- Turns the feeder's earthing-shaft movement into the downward stroke of a bridge that earths the fuses' rear ends.
- Datum: the shaft's axis, and the end of its journal.
- The shaft ends in a square, 19.04 mm over flats and 24.04 mm over its turned corners, from 0 to 10 behind the journal. With the earth open, the flats stand 25° clockwise off upright, seen from the front.
- The shaft turns 70° anticlockwise, seen from the front, and must lower the bridge by 63 mm.
- The bridge's yoke starts 11 mm behind the journal. Its level slot lies 50 mm to the left of the shaft and lets a 10 mm pin wander 10 mm either way.
- The pin is a bought shoulder screw with an M8 thread.
- About 300 N at the pin, applied abruptly, 1,000 times; sealed in SF6.
- 600 a year.

A 63 mm stroke from 70° of turn fixes the arm: 63 / (2 × sin 35°) = 55 mm. It points left and swings from 35° above level to 35° below. The pin then wanders only 10 mm sideways, which the yoke's slot allows.

The crank is a flat lever, laser cut from 10 mm plate. That fills the shaft's square and leaves 1 mm to the yoke.

- **Square:** broached to 19 mm, so it presses onto the 19.04 mm shaft. A loose fit would hammer itself wider at each throw. The torque is 300 N × 0.055 m = 16.5 N m.
- **Hub:** 44 mm across, which leaves 10 mm of steel outside the square's corners.
- **Arm:** 28 mm wide, with a round end about the pin.
- **Pin hole:** tapped M8 through the full 10 mm, so the shoulder screw needs no nut on the side towards the bearing.

420 stainless is stronger than 304 under such blows, and it needs no plating in the gas.

CAD program (OpenSCAD, mm):

```openscad
// Bridge crank.

$fn = 96;

SQUARE = 19;
SQUARE_D = 24;
THROW = 70;
EARTH_REST = -115;
BRIDGE_CRANK = 55;
BRIDGE_CRANK_T = 10;

eps = 0.01;

function polar(radius, angle) = [radius * cos(angle), radius * sin(angle)];

module slot(start, end, wide) {
    hull()
        for (p = [start, end])
            translate(p) circle(d = wide);
}

// The square with turned corners at the end of a shaft, or in its hub.
module square_drive() {
    intersection() {
        circle(d = SQUARE_D);
        square(SQUARE, center = true);
    }
}

// Sketches in x and z, extruded from y toward +y.
module front(y, depth) {
    translate([0, y + depth, 0])
        rotate([90, 0, 0])
            linear_extrude(depth) children();
}

module output_square() {
    rotate(EARTH_REST) square_drive();
}

pin = polar(BRIDGE_CRANK, 180 - THROW / 2);

difference() {
    front(0, BRIDGE_CRANK_T) {
        circle(d = SQUARE_D + 2 * BRIDGE_CRANK_T);
        slot([0, 0], pin, 28);
    }
    front(-eps, BRIDGE_CRANK_T + 2 * eps) {
        output_square();
        translate(pin) circle(d = 8);  // M8
    }
}
```
